The blade of our hand-held pipe cutter turns on this screw, and the user takes it out with an ordinary cross-head screwdriver to change blades. Damp sites; 100,000 a year.

Datum: the head's seat in the near cheek, measuring down the axis. Both aluminium cheeks and the blade have 7.0 mm holes. The blade is 2.5 mm thick, centred 6.3 mm down. The far cheek's seat is 11.0 mm down, with a hexagon pocket for an ISO 7040 M5 lock nut. The head has a round recess 10.4 mm across and 3.2 mm deep, and should not stand out of it.

The blade loads the screw sideways with 3.6 kN. The nut must be fully tight, yet the cheeks must not be drawn together, because the blade has only 0.2 mm of side play.

Tight nut and free blade together call for a shoulder. The shank is 11.3 mm long, 0.3 mm more than the distance between the seats, so the nut locks against the shank's end and leaves the cheeks alone.

The shank's 6.88 mm diameter runs in the 7.0 mm holes. The blade loads it in double shear: 1,800 N / 37 mm² = 48 MPa. The M5 thread beyond it carries only the nut. A relief 1.2 mm long and 3.9 mm in diameter lets the nut run right up to the shoulder. The screw is 19.2 mm long under the head, so its end passes right through the nut.

The head is 10 mm across and 2.8 mm high, as a 3 mm one would stand 0.1 mm proud at the screw's full 0.3 mm of end play. It lies 0.4 mm below the cheek's face when seated, and still 0.1 mm below at full end play. It has a cross recess 2 mm deep. Boron steel 23MnB4 is cold headed, the thread rolled to 6g, then hardened to 34 HRC and plated with 5 µm of zinc-nickel, passivated black. Blackening alone would rust on damp sites and could seize the screw. The coat brings the shank to 6.89 mm, still free in the 7.0 mm holes, and adds 0.02 mm to the thread's pitch diameter, within the 0.024 mm that 6g leaves for it.

The part in OpenSCAD (millimetres):

```openscad
// Pivot screw; sizes are before plating.

$fn = 96;

HEAD_SEAT = 6.3;
NUT_SEAT = -4.7;
SCREW_HEAD_D = 10;
SCREW_HEAD_H = 2.8;
CROSS = [5.4, 1.2, 2];  // the head stays in its recess at full end play
SHANK_D = 6.88;
SHANK_LONG = HEAD_SEAT - NUT_SEAT + 0.3;  // the nut tightens on the shoulder, and cannot pinch the cheeks
THREAD_D = 5;  // M5
SCREW_LONG = 19.2;
RELIEF_D = 3.9;
RELIEF_LONG = 1.2;
eps = 0.01;

function unit(v) = v / norm(v);

// arc that rounds an outer corner of a counterclockwise outline
function fillet(before, corner, after, r, steps = 16) =
    let (
        u = unit(before - corner),
        v = unit(after - corner),
        half = acos(u * v) / 2,
        centre = corner + unit(u + v) * r / sin(half),
        start = atan2(u[0], -u[1]),
        turn = 180 - 2 * half
    )
    [for (i = [0:steps]) let (a = start + turn * i / steps) centre + r * [cos(a), sin(a)]];

module cross_outline() {
    across = CROSS[0];
    wide = CROSS[1];
    arm = [[across / 2, -wide / 2], [across / 2, wide / 2], [wide, wide / 2], [wide / 2, wide]];
    polygon([
        for (a = [0:90:270], p = arm)
            [p[0] * cos(a) - p[1] * sin(a), p[0] * sin(a) + p[1] * cos(a)]
    ]);
}

module screw_section() {
    seat = [SCREW_HEAD_D / 2, 0];
    rim = [SCREW_HEAD_D / 2, SCREW_HEAD_H - 0.8];
    crown = [CROSS[0] / 2, SCREW_HEAD_H];
    top = [0, SCREW_HEAD_H];
    polygon(concat(
        [
            [0, -SCREW_LONG],
            [THREAD_D / 2 - 0.6, -SCREW_LONG],
            [THREAD_D / 2, 0.6 - SCREW_LONG],
            [THREAD_D / 2, -SHANK_LONG - RELIEF_LONG],
            [RELIEF_D / 2, -SHANK_LONG - RELIEF_LONG],
            [RELIEF_D / 2, -SHANK_LONG],
            [SHANK_D / 2, -SHANK_LONG],
            [SHANK_D / 2, 0],
            seat
        ],
        fillet(seat, rim, crown, 1.6),
        fillet(rim, crown, top, 3),
        [top]
    ));
}

difference() {
    rotate_extrude() screw_section();
    translate([0, 0, SCREW_HEAD_H - CROSS[2]])
        linear_extrude(CROSS[2] + eps) cross_outline();
}
```
